When the latch lets go, this spring throws a switch's contact carrier open.

All positions are from the carrier's pivot axis, with the carrier open. The spring sits round the carrier's hub, 5 mm in diameter at its root and about 4.8 at its end, with 5 mm of length free. On the carrier it pushes a peg 2.8 mm in diameter, 4.2 mm to the left and 5 mm forward, on the peg's rear side. On the housing it bears against a flat wall 7.5 mm to the right, which runs front to back.

Closing turns the carrier up to 30° against the spring. It must give at least 25 N·mm at the open stop and no more than 120 N·mm when closed, or the handle becomes heavy. The carrier's surroundings get warm, and there is no upkeep. We need 400,000 a year.

A turning lever with a hub through the middle calls for a torsion spring. It is coiled from 0.9 mm stainless spring wire (301), which needs no plating.

The mean coil radius is 3.1 mm, so the inside is 5.3 mm and runs free on the 5 mm hub. Just over three turns at 1 mm pitch take 4 mm of the 5 mm length. Counting the legs, the rate is about 1.6 N·mm per degree.

It is fitted with 28° of preload, about 45 N·mm. Play on the hub takes some of this, but the 25 N·mm floor keeps a margin. At 30° more it gives 58 × 1.6 = 93 N·mm, under the limit. The wire then sees about 32 × 93 / (π × 0.9³) = 1,300 MPa, which calls for hard-drawn wire.

Both legs are straight: 7.5 mm to reach the wall, and 6 mm to pass under the peg with length to spare.

CAD program (CadQuery, mm):

```python
"""Opening spring, drawn as fitted with the carrier open; unloaded, its coil turns through 28° less.

The z axis is the carrier's pivot axis. To match the brief's directions (x right, y forward),
turn the part 39° anticlockwise, seen from +z.
"""

from math import acos, atan2, copysign, degrees
import cadquery as cq

CARRIER_PEG = cq.Vector(-4.2, 5)
CARRIER_PEG_R = 1.5


def bearing(v):
    return degrees(atan2(v.y, v.x))


def leg_angle(post, reach, way):
    """Where a spring's leg leaves its coil to bear on a post."""
    return bearing(post) - way * degrees(acos(reach / post.Length))


OPENING_SPRING = (0.9, 3.1, 39, leg_angle(CARRIER_PEG, 3.45 + CARRIER_PEG_R, 1) + 3 * 360, (7.5, 6))


def helix_with_legs(wire, r, pitch, angle, legs):
    """A coil about z that starts on the x axis; a negative angle winds it left-handed."""
    way, rise = copysign(1, angle), pitch * abs(angle) / 360
    path = cq.Wire.makeHelix(pitch, rise, r, lefthand=way < 0)
    coil = cq.Workplane("XZ").center(r, 0).circle(wire / 2).sweep(path, isFrenet=True)
    first_leg = cq.Workplane("XZ").center(r, 0).circle(wire / 2).extrude(way * legs[0])
    last_leg = (
        cq.Workplane("XZ")
        .center(r, 0)
        .circle(wire / 2)
        .extrude(-way * legs[1])
        .rotate((0, 0, 0), (0, 0, 1), angle)
        .translate((0, 0, rise))
    )
    return coil.union(first_leg).union(last_leg)


def torsion_spring(wire, r, start, end, legs):
    return helix_with_legs(wire, r, wire + 0.1, end - start, legs)


result = torsion_spring(*OPENING_SPRING)
```
